Under each rotor of a drone a potted speed controller lies on a flat aluminium cover, 1.2 mm thick, and this part takes its heat through the cover into the rotor's downwash. The controller covers 60 x 36 mm, from 20 mm inboard to 40 mm outboard of the motor's axis. Its underside has two M3 threads on the centre line, 14 mm either side of that axis. Air slots in the cover begin 22.5 mm either side of the centre line and must stay open; along the arm there is 100 mm of room. Expect about 9 W in hover and 36 W for short bursts at full thrust. It is exposed to grit, drizzle and handling. The year's need is 300.

At 300 pieces of 80 mm, a year's supply is only 24 m of bar, too little for an extrusion die of its own. I mill the sink from 6061-T6, which conducts well and cuts cleanly.

It measures 80 x 32 mm, so it covers the controller's whole length and stays 6.5 mm clear of the air slots. It is 5 mm high: a 1.5 mm base carries nine fins, 3.5 mm tall and 1.33 mm thick, with 2.5 mm grooves between them. That is thick enough to handle and wide enough to brush clean. With the base's edges, the fins triple the plain area, to about 7,800 mm². At a guessed 50 W/m²K, 9 W means a rise of 23 K; that is to be tested.

The middle fin is cut away for 8 mm at each screw, so the heads sit on the base and press it to the cover. The back is machined last, as the contact face. One cross groove splits the fins at the middle.

The part in FreeCAD (millimetres):

```python
"""Heat sink, drawn upside down: z = 0 is its contact face with the cover, and the fins, which hang down in use, point up. The motor's axis is the z axis, and x runs along the arm."""

import FreeCAD as App
import Part
from FreeCAD import Vector

CLEAR = {3: 3.4, 4: 4.5}  # clearance holes
SINK, SINK_BASE, SINK_GROOVES, SINK_GROOVE_W, SINK_SCREW_X, SINK_SEAT_D = (80, 32, 5), 1.5, 8, 2.5, 14, 8


def rounded_block(size, corner):
    block = Part.makeBox(size[0], size[1], size[2], Vector(-size[0] / 2, -size[1] / 2, 0))
    return block.makeFillet(corner, [e for e in block.Edges if e.BoundBox.ZLength > size[2] / 2])


def cutter(length, width, x, y):
    return Part.makeBox(length, width, SINK[2], Vector(x - length / 2, y - width / 2, SINK_BASE))


SINK_HOLES = [(SINK_SCREW_X, 0), (-SINK_SCREW_X, 0)]
SINK_FIN = (SINK[1] - SINK_GROOVES * SINK_GROOVE_W) / (SINK_GROOVES + 1)

sink = rounded_block(SINK, 1)
cuts = []
for i in range(SINK_GROOVES):
    y = (i - (SINK_GROOVES - 1) / 2) * (SINK_GROOVE_W + SINK_FIN)
    cuts.append(cutter(SINK[0], SINK_GROOVE_W, 0, y))
cuts.append(cutter(SINK_GROOVE_W, SINK[1], 0, 0))
for x, y in SINK_HOLES:
    cuts.append(cutter(SINK_SEAT_D, SINK_GROOVE_W + SINK_FIN, x, y))
sink = sink.cut(cuts[0].multiFuse(cuts[1:]).removeSplitter())
for x, y in SINK_HOLES:
    sink = sink.cut(Part.makeCylinder(CLEAR[3] / 2, 3 * SINK[2], Vector(x, y, -SINK[2])))

result = sink.removeSplitter()
Part.show(result)
```
